This ring presses an insulated wheel onto its hub. It sits round the hub's barrel, 115.94 mm in diameter, and bears on a phenolic collar 216 mm across and 6 mm thick. Behind the collar is the wheel's disc, solid from a 128 mm bore outward except for six 20 mm holes. The collar has the same holes, and the screws pass through them in insulating bushes that carry no load. Six M12 screws on a 170 mm circle pull on the ring with 30 kN each; the first stands 30 degrees from the keyway.

The wheel's rim surrounds all this with a 226 mm inside diameter. The rim is live at 36 V AC, the ring is not, and metallic dust gets in. A bearing housing starts 43 mm out from the collar's face, so ring and screw heads must stay inside that. Damp is possible. Yearly need: 400.

It has to spread six point loads over a soft laminate without touching the live rim. A flat ring is enough, laser-cut from 10 mm S235 and zinc plated against damp.

I stop it at 208 mm. That leaves 9 mm of air to the rim, and the collar stands out 4 mm beyond the ring, so dust has a longer path to bridge.

Between the wheel's bore and the ring's edge, less the collar's six 20 mm holes, about 19,000 mm² of laminate are pressed. The 180 kN from the screws makes 9.4 MPa there. The screw circle, at 85 mm radius, runs almost through the middle of this band, so the ring hardly dishes.

The 116.6 mm bore and the 13.5 mm holes are loose enough to need no machining; the barrel and collars centre the wheel, not this ring.

CAD program (CadQuery, mm):

```python
"""Clamp ring."""

import cadquery as cq

PLATE = 10
HUB_D = 116
HUB_FLANGE_D = 208
HUB_PCD = 170
HUB_SCREWS = 6
CLEAR = {3: 3.2, 4: 4.5, 5: 5.5, 6: 6.6, 8: 9, 10: 11, 12: 13.5, 16: 17.5}

result = (
    cq.Workplane("XY")
    .circle(HUB_FLANGE_D / 2)
    .circle(HUB_D / 2 + 0.3)
    .extrude(PLATE)
    .faces(">Z")
    .workplane(origin=(0, 0, PLATE))
    .polarArray(HUB_PCD / 2, 30, 360, HUB_SCREWS)
    .hole(CLEAR[12])
)
```
